Design the short shaft that drives a cleaning roller from its belt pulley. The roller must slide off endways for cleaning, so the shaft's end has to carry torque without a fastener.

Take the motor's mounting face as zero, with the pulley on the positive side. A sintered bush, 5 mm bore, runs from −1.6 to 6.4 mm. The moulded pulley has a 4.0 mm bore and sits from 6.6 to 13.4 mm. The roller's end has a hexagonal socket, 8.3 mm across flats, from −2.0 mm to −6.2 mm.

It turns at 700 rpm and carries up to 0.15 N m in a jam. The belt then pulls sideways with about 15 N at 9.6 mm. Damp dust reaches the roller's end. Quantity: 50,000 a year.

A hexagon head on a thin shank is a bolt's shape, so I cold head it from C10C wire and zinc plate it against damp. Turning it from 8 mm hexagon bar would waste most of the bar. The head needs 222 mm³ of metal, or 11.4 mm of 4.97 mm wire. That is 2.3 diameters, so it is formed in two blows.

The head is 8 mm across flats and 4 mm long. It enters the socket by 3.8 mm with 0.3 mm of play, so the roller slips on easily.

The journal is 4.94 mm across, 0.06 mm under the bush's bore. It is headed 0.03 mm larger and ground to size after plating, since soft zinc would rub off and clog the bush's pores. The bush's oil then keeps rust off the bare steel. Head and pulley each stand 0.2 mm off the bush and locate the shaft endways.

The seat is 6.8 mm long and 4.06 mm across, and is knurled to grip the pulley. There the jam torque gives 150 / 13.1 = 11 MPa of shear, and the belt about 7 MPa of bending.

The part in OpenSCAD (millimetres):

```openscad
// Roller shaft.

$fn = 96;

AXLE_D = 5;
AXLE_SEAT_D = 4;
HEX_AF = 8;
HEX_L = 4;
BELT_W = 6;
PULLEY_Z = 6.6;
ROLLER_BOSS_Z = -1.6;

eps = 0.01;

module hexagon(flats) {
    circle(d = flats / cos(30), $fn = 6);
}

// A half section (radius, height), sunk into the head by eps.
module shaft_section(journal, length) {
    running = AXLE_D / 2 - 0.03;
    seat = AXLE_SEAT_D / 2 + 0.03;
    polygon([
        [0, -eps], [running, -eps], [running, journal - 0.8], [seat, journal],
        [seat, length - 0.4], [seat - 0.3, length], [0, length]
    ]);
}

// Hexagon head, running journal and seat, drawn without its knurl; z = 0 under the head.
module headed_shaft(journal, length) {
    union() {
        rotate_extrude() shaft_section(journal, length);
        translate([0, 0, -HEX_L]) linear_extrude(HEX_L) hexagon(HEX_AF);
    }
}

ROLLER_SHAFT_Z = ROLLER_BOSS_Z - 0.2;

headed_shaft(
    journal = PULLEY_Z - ROLLER_SHAFT_Z,
    length = PULLEY_Z + BELT_W + 0.8 - ROLLER_SHAFT_Z
);
```
